A welding table 1,500 x 1,000 mm and 200 mm high needs its two long sides, 200 pieces a year, to take system 28 fixtures: 28 mm holes in 25 mm walls, in rows 50, 100 and 150 mm below the table surface, with 100 mm pitch and the middle row staggered by half. Each side fits under the 25 mm top; 25 mm short sides meet its inner face at both ends, four 12.7 mm cross ribs meet it 150 and 450 mm either side of the middle, over the uppermost 30 mm below the top, and a leg mount up to 20 mm high sits in each lower corner. The finished table carries 300 kg, and its sides must be flat and square to the top.

The top takes 25 of the 200 mm, so the side is a plate 1,500 x 175 x 25 mm. The rows hold 15, 14 and 15 holes, the outer ones starting 50 mm from each end. That leaves 11 mm between a hole and the short side's inner face.

In the upper row the ribs land halfway between holes. In the staggered row they would meet holes, but the ribs end above it. The leg mounts stay below the lowest holes.

S355 plate is plasma cut from 31.75 mm stock and welded into the table first. Only then is the outside milled and ground, which removes the extra 6.75 mm and the weld's distortion with it. The holes are drilled last, so they line up with the finished top. A 1.5 mm chamfer at each mouth guides the bolts in.

CAD program (build123d, mm):

```python
"""Long skirt."""

import math
from dataclasses import dataclass
from build123d import *

LEAD_IN = 0.6  # chamfer at the mouth of a seat
PITCH = {3: 0.5, 4: 0.7, 5: 0.8, 6: 1, 8: 1.25, 10: 1.5, 12: 1.75, 16: 2, 20: 2.5, 24: 1.5}


def rod(d, z0, z1, place=Pos()):
    return place * Solid.make_cylinder(d / 2, z1 - z0, Plane((0, 0, z0)))


def turned(profile):
    """A body of revolution about z; a third number rounds that corner."""
    with BuildPart() as part:
        with BuildSketch(Plane.XZ) as outline:
            Polygon(*[point[:2] for point in profile], align=None)
            for r, z, radius in (point for point in profile if len(point) > 2):
                fillet(outline.vertices().sort_by_distance((r, z, 0))[0], radius)
        revolve(axis=Axis.Z)
    return part.part.solid()


@dataclass
class Holes:
    """Like holes. Each place lies on the finished face, its z axis pointing out; the tool starts lead above it.
    kind: drill, pin (blind, with the drill's point), ream, tap (blind), tap through, spot (flat bottom) or seat (milled, with a lead-in unless plain)."""
    what: str
    kind: str
    d: float
    depth: float
    places: list
    lead: float = 0.0
    cored: float = 0.0  # the hole that is there before
    plain: bool = False
    bored: bool = False  # finished with a boring head
    mouth: float = 0.0  # chamfer of a drilled hole

    def cutter(self):
        r, top = self.d / 2, self.lead
        if self.kind == "tap":
            core, end = (self.d - PITCH[self.d]) / 2, -self.depth - 3 * PITCH[self.d]
            return turned([(0, top), (r, top), (r, -self.depth), (core, -self.depth), (core, end), (0, end - core * math.tan(math.radians(20)))])
        if self.kind == "seat" and not self.plain:
            mouth = [(r + LEAD_IN, top)] if top else []
            return turned([(0, top), *mouth, (r + LEAD_IN, 0), (r, -LEAD_IN), (r, -self.depth), (0, -self.depth)])
        if self.kind == "pin":
            return turned([(0, top), (r, top), (r, -self.depth), (0, -self.depth - 0.3 * self.d)])
        if self.mouth:
            return turned([(0, 0), (r + self.mouth, 0), (r, -self.mouth), (r, -self.depth), (0, -self.depth)])
        return rod(self.d, -self.depth, top)


def cutters(holes):
    return [place * tool for group in holes for tool in [group.cutter()] for place in group.places]


def machine(holes):
    """Cuts the holes from the part that is being built."""
    add(cutters(holes), mode=Mode.SUBTRACT, clean=False)


def rectangle_flat(x, y, r=0):
    with BuildSketch() as flat:
        with Locations((sum(x) / 2, sum(y) / 2)):
            RectangleRounded(x[1] - x[0], y[1] - y[0], r) if r else Rectangle(x[1] - x[0], y[1] - y[0])
    return flat.sketch


TABLE = (1500, 1000)
TABLE_HIGH = 200
TABLE_T = 25
SKIRT_T = 25
GRID, GRID_HOLE, GRID_MOUTH = 100, 28, 1.5  # system 28, with its walls of 25


def grid_line(length, shift=0):
    """Hole centres along a length; shifted rows have one less."""
    return [GRID / 2 + shift + k * GRID - length / 2 for k in range(length // GRID - bool(shift))]


def skirt_holes(length):
    """y counts up from the table's lower edge."""
    return [Holes("fixture grid", "drill", GRID_HOLE, SKIRT_T, [Pos(x, row * GRID / 2, SKIRT_T) for row in (1, 2, 3) for x in grid_line(length, GRID / 2 * (row == 2))], mouth=GRID_MOUTH)]


def long_skirt_flat():
    return rectangle_flat((-TABLE[0] / 2, TABLE[0] / 2), (0, TABLE_HIGH - TABLE_T))


flat = long_skirt_flat()
t = SKIRT_T
holes = skirt_holes(TABLE[0])

with BuildPart() as part:
    extrude(flat, amount=t, dir=(0, 0, 1))
    if holes:
        machine(holes)

result = part.part
```
